Inside a robot arm, a toothed belt drives the hollow input shaft of the shoulder's reducer. The pulley on that shaft is to be designed. The shaft's upper end is the datum.

- Shaft: 38 mm outside, 29 mm bore, with six M3 threads, 6 mm deep, in its end on a circle of 33.5 mm.
- A fixed cable tube, 26.8 mm in diameter, stands in the bore and rises 6 mm past the shaft's end. It must not be touched.
- Belt: HTD 5M, 9 mm wide, its middle 5.5 mm below the datum. The motor's pulley has 20 teeth and flanges; the reduction is 20:36.
- Assembly: the motor is lowered in from above with the belt already hanging on it.
- The link's floor lies 16 mm below the datum.
- The reducer has a ratio of 50 and an efficiency of 0.67. It delivers up to 98 N m, and the shaft turns at up to 1,670 rpm.

Make 400 a year.

A cable tube fills the shaft's middle, so nothing can clamp the pulley from inside. I make it a cup: the bore centres on the shaft's outside, and a 3 mm web on top is screwed to the shaft's end.

The belt runs just below that end, so the 36 teeth lie around the shaft. The rim is 11 mm wide, for a 9 mm belt with 1 mm at each edge, and the shaft guides it over its full width. Between bore and tooth roots 6.9 mm of metal remain.

The belt comes from above with the motor, so there are no flanges, and the web's disc of 46 mm is smaller than the tooth roots.

The web's hole is 28 mm. That clears the tube by 0.6 mm and leaves 1 mm of metal beside the screw holes.

Peak torque is 98 / (50 x 0.67) = 2.9 N m, or 2.9 / 0.01675 / 6 = 29 N per screw, which friction under the heads holds.

The cup is turned from 7075, light to accelerate, and the teeth are milled from both faces.

The part in CadQuery (millimetres):

```python
"""Shoulder pulley."""

import math
import cadquery as cq

CLEAR = {2: 2.4, 2.5: 2.9, 3: 3.4, 4: 4.5, 5: 5.5, 6: 6.6, 8: 9, 10: 11}
LEAD_IN = 0.5

MOTOR_KEY_Z = 11.5
GEAR_H, GEAR_SHAFT, GEAR_BORE = 26, 38, 29
GEAR_SHAFT_Z, GEAR_SHAFT_COUNT = (-22, 36), 6
PULLEY_WEB = 3
BELT_PITCH, BELT_WIDTH, BELT_LARGE, BELT_COUNT = 5, 9, 36, 1
TOOTH_CORD, TOOTH_DEPTH, TOOTH_WIDTH, TOOTH_TIP = 0.57, 2.2, 3.2, 0.45
BORE_PLAY, BELT_GAP = 0.02, 1

CAP_Z = 666
SHOULDER_GEAR_Z = CAP_Z + GEAR_H
SHOULDER_PLATE_Z = (730, 734)
SHOULDER_BELT_Z = SHOULDER_PLATE_Z[1] - MOTOR_KEY_Z


def seat(start, end, diameter):
    """A bore that fits, with its lead-in."""
    radius = diameter / 2
    return (
        cq.Workplane("XZ")
        .polyline([
            (0, start),
            (radius + LEAD_IN, start),
            (radius, start + LEAD_IN),
            (radius, end),
            (0, end),
        ])
        .close()
        .revolve(360, (0, 0), (0, 1))
    )


def toothed_rim(teeth, width):
    """About the belt's middle plane."""
    radius = (teeth * BELT_PITCH / math.pi - 2 * TOOTH_CORD) / 2
    gaps = (
        cq.Workplane("XY")
        .polarArray(radius, 0, 360, teeth)
        .slot2D(2 * TOOTH_DEPTH, TOOTH_WIDTH)
        .extrude(width / 2, both=True)
    )
    return (
        cq.Workplane("XY")
        .circle(radius)
        .extrude(width / 2, both=True)
        .cut(gaps)
        .edges("|Z")
        .filter(lambda e: abs(math.hypot(e.Center().x, e.Center().y) - radius) < 1e-4)
        .fillet(TOOTH_TIP)
    )


pulley_width = BELT_COUNT * (BELT_WIDTH + BELT_GAP) + BELT_GAP
pulley_end = max(GEAR_SHAFT_Z, key=abs)
web_bore = GEAR_BORE - 1
shaft_end = SHOULDER_GEAR_Z + pulley_end - SHOULDER_BELT_Z
half = pulley_width / 2

hub = (
    cq.Workplane("XY", origin=(0, 0, half))
    .circle((GEAR_SHAFT + 8) / 2)
    .extrude(shaft_end + PULLEY_WEB - half)
)
bore = (
    cq.Workplane("XY", origin=(0, 0, -half))
    .circle(web_bore / 2)
    .extrude(half + shaft_end + PULLEY_WEB)
)
input_holes = (
    cq.Workplane("XY", origin=(0, 0, shaft_end))
    .polarArray((GEAR_SHAFT + GEAR_BORE) / 4, 30, 360, GEAR_SHAFT_COUNT)
    .circle(CLEAR[3] / 2)
    .extrude(PULLEY_WEB)
)

result = (
    toothed_rim(BELT_LARGE, pulley_width)
    .union(hub)
    .cut(bore)
    .cut(seat(-half, shaft_end, GEAR_SHAFT + BORE_PLAY))
    .cut(input_holes)
)
```
